We need a pivot for the suspension joints of a construction-toy car, pushed in and pulled out by hand. Three members lie side by side at 8 mm pitch, each up to 7.8 thick with a 4.9 mm hole and a counterbore, or as much free room, of 6.2 × 0.8 at both ends. Count from the first member's outer side. The first turns on the pivot by 3.5° each way, thousands of times, without slop that shows. The second and third are to be held fast to the pivot and to each other. Nothing may stand out beyond 24 mm in all, as other parts pass there. The turning member loads the pivot with up to 55 N across its axis. Dry, no grease. 360,000 a year.

One end must turn and the rest must grip, so the two shanks differ. The turning end is smooth, 4.7 mm across, with 0.2 of clearance in its hole. The other 16 mm measure 4.98 and grip by friction. I mould it in acetal, which slides dry and springs back.

Between them a collar, 6 mm across and 1.6 thick, fills the two facing counterbores and fixes the depth. Both ends are split by a slot 1.2 wide and 6.2 deep, and carry small ramped lips that catch in the outer counterbores. The ramps work both ways, so a firm pull closes the prongs again. The middle shank has no lip; a closed slot, turned by 90°, lets it give.

A 3.1 mm bore runs right through and keeps the wall thin and even. Beside the collar the turning end has a section of 9.8 mm², so 55 N makes less than 6 MPa in shear. Bending asks more, and most where the closed slot begins, 0.4 beyond the collar: the middle of the load lies 5.2 mm from there, which makes 286 N·mm. With the load in line with that slot the section modulus is 6.8 mm³, so that is about 42 MPa. Acetal yields at about 65, so it holds.

The model, in build123d:

```python
"""Pivot pin."""

import functools
from build123d import *

PITCH = 8
AXLE_D, AXLE_ARM = 4.7, 1.84  # runs in a pin hole; in a cross hole its arms carry the torque, and friction holds it endwise
CROSS_D, CROSS_ARM = 4.64, 1.8
END_GAP = 0.1  # every element stays this far inside its modules
PIN_D, PIN_BORE = 4.98, 3.1  # friction pin
PIVOT_D = 4.7  # smooth pin
LIP_RISE, LIP_H, LIP_RAMP = 0.22, 0.8, 0.4  # the rise is over a friction shank, and 0.36 over the smooth one; on the two prongs only; about 15 N pulls it out
COLLAR_D, COLLAR_H = 6, 1.6
SLOT_W, SLOT_L, MIDDLE_SLOT_L = 1.2, 6.3, 7
STUD_D, STUD_H = 4.8, 1.7
Y = Vector(0, 1, 0)


def turned(points, plane=Plane.XY):
    """A solid of revolution about the plane's normal, from (radius, height) corners."""
    with BuildPart() as body:
        with BuildSketch(Plane(plane.origin, plane.x_dir, -plane.y_dir)):
            with BuildLine():
                Polyline(*points, close=True)
            make_face()
        revolve(axis=Axis(plane.origin, plane.z_dir))
    return body.part


@functools.cache
def cross(d=CROSS_D, arm=CROSS_ARM):
    """The section of a cross axle or its hole."""
    with BuildSketch() as section:
        Rectangle(2 * d, arm)
        Rectangle(arm, 2 * d)
        Circle(d / 2, mode=Mode.INTERSECT)
    return section.sketch


def axle(length):
    """A cross axle along x, from x = 0."""
    r, a, b = AXLE_D / 2, END_GAP, length - END_GAP
    with BuildPart() as part:
        extrude(Plane.YZ * cross(AXLE_D, AXLE_ARM), length)
        add(turned([(0, a), (r - 0.6, a), (r + 0.2, a + 0.8), (r + 0.2, b - 0.8), (r - 0.6, b), (0, b)], Plane.YZ), mode=Mode.INTERSECT)
    return part.part


def barbs(profile, rise, plane=Plane.YZ):
    """A lip for two prongs: one round (radius, height) outline moved outward on each, so that it passes a round hole when they give."""
    one = turned([(0, profile[0][1]), *profile, (0, profile[-1][1])], plane)
    with BuildPart() as both:
        with Locations(Y * rise, Y * -rise):
            add(one)
    return both.part


def lip(end, way=1, rise=LIP_RISE):
    """The lip of a shank that ends at x = end and points that way; it has a ramp on each side, so that a pull closes the prongs as a push does."""
    r, tip = PIN_D / 2, end - way * END_GAP
    return barbs([(r - rise - 0.03, tip - way * LIP_H), (r, tip - way * (LIP_H - LIP_RAMP)), (r - 0.4, tip)], rise)


def middle_slots(pattern):
    """A shank with another beyond it has no lip: it holds by friction, and a closed slot about this x lets it give."""
    return [PITCH * sum(c in "psa" for c in pattern[:n]) + COLLAR_H / 2 + 0.4 + MIDDLE_SLOT_L / 2 for n in range(len(pattern)) if pattern[n : n + 2] == "pp"]


PIN_PATTERNS = {"Pin": "p|p", "Long pin": "p|pp", "Lock pin": "(pp", "Pivot pin": "s|pp", "Axle pin": "a|p", "Motor pin": "a|pp", "Long axle pin": "aa|p", "Stud": "op"}
PIN_PATTERNS |= {"Blue pin": PIN_PATTERNS["Pin"], "Grey pin": PIN_PATTERNS["Pin"], "Grey long pin": PIN_PATTERNS["Long pin"], "Blue stud": PIN_PATTERNS["Stud"]}
pattern = PIN_PATTERNS["Pivot pin"]

shanks = [c for c in pattern if c in "psa"]
length, start = len(shanks) * PITCH, shanks.count("a") * PITCH
r, big, crest, collar = PIN_D / 2, COLLAR_D / 2, LIP_H - LIP_RAMP + END_GAP, COLLAR_H / 2
ends, floor = [(length, 1)], 0
if pattern[0] in "ps":
    first, start = PIVOT_D / 2 if pattern[0] == "s" else r, PITCH
    side = [(0, crest), (first, crest), (first, PITCH - collar), (big, PITCH - collar)]
    ends.append((0, -1))
elif pattern[0] == "(":
    side = [(0, END_GAP), (big, END_GAP)]
elif pattern[0] == "o":
    side, floor = [(0, -STUD_H), (STUD_D / 2, -STUD_H), (STUD_D / 2, END_GAP), (big, END_GAP)], collar
else:
    side, floor = [(0, start + END_GAP), (big, start + END_GAP)], start + COLLAR_H
side += [(big, start + collar), (r, start + collar), (r, length - crest), (0, length - crest)]
with BuildPart() as part:
    add(turned(side, Plane.YZ))
    for end, way in ends:
        add(lip(end, way))
        with Locations((end, 0, 0)):
            Box(2 * SLOT_L, SLOT_W, PITCH, mode=Mode.SUBTRACT)
    for x in middle_slots(pattern):
        with Locations((x, 0, 0)):
            Box(MIDDLE_SLOT_L, PITCH, SLOT_W, mode=Mode.SUBTRACT)
    add(turned([(0, floor), (PIN_BORE / 2, floor), (PIN_BORE / 2, length), (0, length)], Plane.YZ), mode=Mode.SUBTRACT)
    if pattern[0] == "a":
        add(axle(start + 1.2))

result = part.part
```
